- Fills the gap beside a turnbuckle's swivel ball, so that the ball stays near the middle of its fork. One goes on each side.
- Fork: two powder-coated lugs, inner faces 50 mm apart.
- Ball: 39 mm wide, with flat side faces 22 mm across, on an M16 bolt.
- About 1 mm of side play must remain in all, since the lock nut is only run up snug.
- The forged eye round the ball is 38 mm across and 22 mm wide, and must be free to tilt.
- Load: light side thrust only; the link's pull and push go through the bolt.
- Wet and muddy. 2,000 a year, two per machine.

The thickness follows from the gap: (50 − 39 − 1) / 2 = 5 mm. Plate comes in 5 mm, so a flat ring needs no machining on its faces. It is laser cut from S235, which is ample for side thrust alone.

The bore is 17 mm, to slip over the M16 bolt. At 28 mm outside, the ring covers the ball's 22 mm face with 3 mm to spare all round. It sits 8.5 mm out from the side of the eye, so the eye can tilt.

Deburring keeps the cut edge from scraping the lugs' paint, and zinc plating suits a loose piece, since paint on the four faces would use up about 0.3 mm of the play.

The part in OpenSCAD (millimetres):

```openscad
// Eye spacer.

$fn = 96;

tube = 50;
spine_w = 40;
washer_16 = [17, 30, 3];
fork_play = 1;  // in all, between each eye's ball or spacers and its welded lugs; the lock nuts are only run up snug
swivel_w = spine_w - fork_play;
eye_spacer_d = 28;

bore = washer_16[0];
d = eye_spacer_d;
t = (tube - fork_play - swivel_w) / 2;
eps = 0.01;

difference() {
    cylinder(d = d, h = t);
    translate([0, 0, -eps])
        cylinder(d = bore, h = t + 2 * eps);
}
```
